- At the end of its travel a 21 t gantry runs against a floor-mounted buffer. This part is what meets the buffer.
- Heights are from the floor. The buffer is soft, with a round face 200 mm in diameter, its axis 300 mm up.
- Behind the part is a 120 mm square steel bar, in the same vertical plane as the buffer, its axis 251 mm up.
- A cable trough begins 25 mm behind the bar's front end. Its underside is 322 mm up. Stay in front of it.
- Impact is at up to 0.5 m/s, or 2.6 kJ: about 35 kN if the buffer gives 75 mm.
- Three a year, in a factory hall.

A 120 mm bar would dig into a soft 200 mm buffer, and it sits 49 mm below the buffer's axis because the trough is above it. The plate spreads the contact: 220 mm wide, from 191 to 410 mm above the floor, so it covers the whole face with 9 to 10 mm to spare. Its lower edge is level with the bar's underside.

It is laser-cut from 20 mm S355 and welded to the bar's end. The weak place is the 99 mm that stands above the bar. Some 15 kN of the 35 acts there, about 37 mm up, and the bar holds only 120 mm of the plate's width: 15,000 × 37 ÷ (120 × 20²/6) = 69 MPa. A peak of twice the average is still harmless. The plate has no holes, so nothing cuts the buffer.

The model, in FreeCAD:

```python
"""Striker plate."""

import FreeCAD as App
import Part
from FreeCAD import Vector

WALL = 20
SEAT = 0.5  # ground off the seats of rails and blocks and the ring's joint faces, after welding and straightening
GROUT = 12
RAIL_55_TOP = 70
SOLE_T = 20
BAR_T = 30
SOLE_TOP = GROUT + SOLE_T
BED_TOP = SOLE_TOP + BAR_T - SEAT
X_BUFFER_D = 200
X_BUFFER_Z = 300
TRUCK_Z = BED_TOP + RAIL_55_TOP - SEAT
TRUCK_T = 40
BEAM_Z = TRUCK_Z + TRUCK_T
STRIKER_FACE = X_BUFFER_D + 20


def make_striker_plate():
    """Stands in front of the chain's trough, and meets the buffer's whole face."""
    half = STRIKER_FACE / 2
    bottom = BEAM_Z + WALL
    return Part.makeBox(STRIKER_FACE, WALL, X_BUFFER_Z + half - bottom, Vector(-half, 0, bottom))


result = make_striker_plate()
Part.show(result)
```
